Five insulated power packages stand in a row on a circuit board and lose 33 W together. Design what cools them, at most 50 K above the air.

In mm, x across, y along the board, z up from its top. The packages' backs are at x 27.5. Each is held by an M3 x 10 screw at z 16; the screw's tip reaches up to 7 past the package's back. Screws are at y 68, 85, 96, 107 and 118. Packages are up to 4.7 thick and 21.5 high; their leads enter the board from x 29.2 on, at mains voltage, and the part itself is live, so keep its foot back from them. Two 2 mm solder pegs hold it to the board, at x 23.5, y 75.5 and 118.7.

Air flows along y, 4.7 l/s at least. Free room: x 7 to 36, y 55 to 128, up to z 32; right of the packages only above z 22. One per unit, 300,000 a year.

Air and row run the same way, so one constant section serves: an extrusion in aluminium 6063-T6, sawn 67 long, then drilled and tapped.

A spine 4 thick stands behind the packages. Nine fins reach 14.5 to the left, and three more reach 7.5 to the right over the packages. Fins are 1 thick at 3 pitch; the 2 mm gaps stay shallow enough to extrude. Fin surface is 2 x 67 x (9 x 14.5 + 3 x 7.5) = 20,500 mm². The rise is an estimated 34 to 45 K, to be tested.

At z 16 the gap between fins widens to 3.2. The tapped holes go right through the spine, and the screws' tips run out into that gap without cutting a fin.

The foot is set back 2 from the packages' face, to x 25.5, which leaves 3.7 to the nearest leads. Two holes in its underside take the pegs. The top ends at z 30.6.

The part in FreeCAD (millimetres):

```python
"""Heat sink."""

import FreeCAD as App
import Part
from FreeCAD import Vector

M3 = 3
FIN_X, SPINE_X, SINK_Y = (9, 35), (23.5, 27.5), (56.5, 123.5)
FIN_T, FIN_PITCH, FINS, SCREW_GAP = 1, 3, (4, 5, 3), 3.2  # fins under and over the screws' gap, and over the devices
SINK_FOOT_X, SINK_FOOT_Z = (21.5, 25.5), 5  # set back from the devices' leads and pads
TAP_DEPTH = 8
DEVICE_Z, PEG_D, PEG_DEPTH, PEG_YS = 16, 2, 5, (75.5, 118.7)
BRIDGE_Y, DIODE_Y, MOSFET_YS = 68, 96, (85, 107, 118)


def sink_section(length):
    """Foot, spine and fins, seen along the air; z from the board. The devices' screws run out into a wider gap."""
    (x0, x1), (f0, f1), first = SPINE_X, SINK_FOOT_X, (SCREW_GAP + FIN_T) / 2
    levels = sorted(DEVICE_Z + way * (first + k * FIN_PITCH) for way, count in ((-1, FINS[0]), (1, FINS[1])) for k in range(count))
    top = levels[-1] + FIN_T / 2
    outline = [(f0, 0), (f1, 0), (f1, SINK_FOOT_Z - (x1 - f1)), (x1, SINK_FOOT_Z), (x1, top), (x0, top), (x0, levels[1]), (f0, levels[1])]
    profile = Part.makePolygon([Vector(x, SINK_Y[0], z) for x, z in outline + outline[:1]])
    body = Part.Face(profile).extrude(Vector(0, length, 0))
    fins = []
    for start, end, heights in ((FIN_X[0], x0, levels), (x1, FIN_X[1], levels[-FINS[2]:])):
        for z in heights:
            fins.append(Part.makeBox(end - start, length, FIN_T, Vector(start, SINK_Y[0], z - FIN_T / 2)))
    body = body.multiFuse(fins).removeSplitter()
    return body.makeFillet(0.45, [edge for edge in body.Edges if edge.BoundBox.YLength > length / 2])


DEVICE_YS = (BRIDGE_Y, DIODE_Y, *MOSFET_YS)

taps = [
    Part.makeCylinder(M3 / 2, TAP_DEPTH, Vector(SPINE_X[1], y, DEVICE_Z), Vector(-1, 0, 0))
    for y in DEVICE_YS
]
pegs = [
    Part.makeCylinder(PEG_D / 2, PEG_DEPTH + 1, Vector(sum(SINK_FOOT_X) / 2, y, 0))
    for y in PEG_YS
]
sink = sink_section(SINK_Y[1] - SINK_Y[0]).cut(taps + pegs)

result = sink
Part.show(result)
```
